- Carries the two driven wheels of a small toy and the pinion that turns them.
- Datum: the middle of the axle.
- Bearings: plain 2.1 mm holes in plastic walls, from 12.3 to 13.6 mm on each side.
- Wheels: tread centres at ±22.5 mm. Each is pushed on from outside; its blind bore ends at ±23.5 mm and is 1.56 mm across over the last 5 mm.
- Pinion: plastic, pushed on from one end. Its 1.98 mm bore grips over 6 mm and must come to rest 0.4 mm short of the middle. Beyond that its bore is 3.2 mm.
- Loads: 2.3 N mm of drive; for a moment, a child's 100 N, at worst all on these two wheels.
- 100,000 a year.

Leaning decides the strength. Each wheel takes 50 N, 8.9 mm outside its bearing, which is 445 N mm. On a 2 mm axle (0.785 mm³) that makes 567 MPa, so I use bolt steel and harden it.

A smooth axle is not enough to turn the wheels: the pinion's bore is only 0.02 mm tight, which moulding scatter can use up, and plastic slackens with time. Straight knurls carry the torque. They are rolled on before hardening: from 18.5 to 23 mm at each end for the wheels, 1.7 mm over the crests and so under the pinion's 1.98 mm bore, and from 1 to 6 mm on both sides of the middle for the pinion, 2.1 mm over the crests. The program notes these sizes and leaves the teeth undrawn.

Rolling sinks the roots about as far as it lifts the crests. Under the pinion that leaves 1.9 mm, and leaning bends the axle there as hard as at the bearings: 445 / 0.673 = 661 MPa, the most anywhere. Under the wheels it leaves 1.5 mm, and 50 × 4 / 0.331 = 604 MPa. Hardened and tempered to bolt class 10.9, the steel yields at 940 MPa.

The pinion and the bearing walls must pass over the wheels' seats without being scraped. The ends are therefore stepped down to 1.6 mm from 18.1 mm outward. At that step the stress is 50 × 4.4 / 0.402 = 547 MPa, about the same as at the bearing.

A collar in the middle, 2.8 mm across and 0.8 mm long, stops the pinion by feel and fits inside its wider bore. Upsetting a collar on wire is what cold heading does well, with no bar turned away. The axle is symmetrical, so it can go in either way round. It is 47 mm long and ends on the wheels' bore floors, with pointed tips to find the bores.

CAD program (build123d, mm):

```python
"""Rear axle."""

from build123d import *

TYRE_WIDTH = 4
TRACK = 45
FRONT_TRACK = 38
HUB_LENGTH = 6.4
HUB_FLOOR = 1
AXLE_D, AXLE_POINT, AXLE_END_D, AXLE_STEP, AXLE_COLLAR = 2, 0.25, 1.6, 0.4, (2.8, 0.8)
AXLE_LENGTH, FRONT_AXLE_LENGTH = (track + TYRE_WIDTH - 2 * HUB_FLOOR for track in (TRACK, FRONT_TRACK))
WHEEL_SEAT = HUB_LENGTH - HUB_FLOOR


def axle_profile(half):
    """Radius and z of an axle's corners from end to end, given those of its upper half."""
    return [(r, -z) for r, z in half[::-1]] + half


def rear_axle_profile():
    """A collar in the middle stops the pinion; the ends are thinner, so that pinion and bearings pass over the wheels' knurls. All knurls are rolled on, and drawn smooth here."""
    (collar_d, collar_length), end, r = AXLE_COLLAR, AXLE_LENGTH / 2, AXLE_END_D / 2
    return axle_profile([(collar_d / 2, collar_length / 2), (AXLE_D / 2, collar_length / 2), (AXLE_D / 2, end - WHEEL_SEAT - AXLE_STEP),
                         (r, end - WHEEL_SEAT), (r, end - AXLE_POINT), (r - AXLE_POINT, end), (0, end)])


# Straight knurls on both sides of the middle: z 1 to 6, 2.1 over the crests; z 18.5 to 23, 1.7 over the crests
profile = rear_axle_profile()

with BuildPart() as wire:
    with BuildSketch(Plane.XZ):
        Polygon(*profile, align=None)
    revolve(axis=Axis.Z)

result = wire.part
```
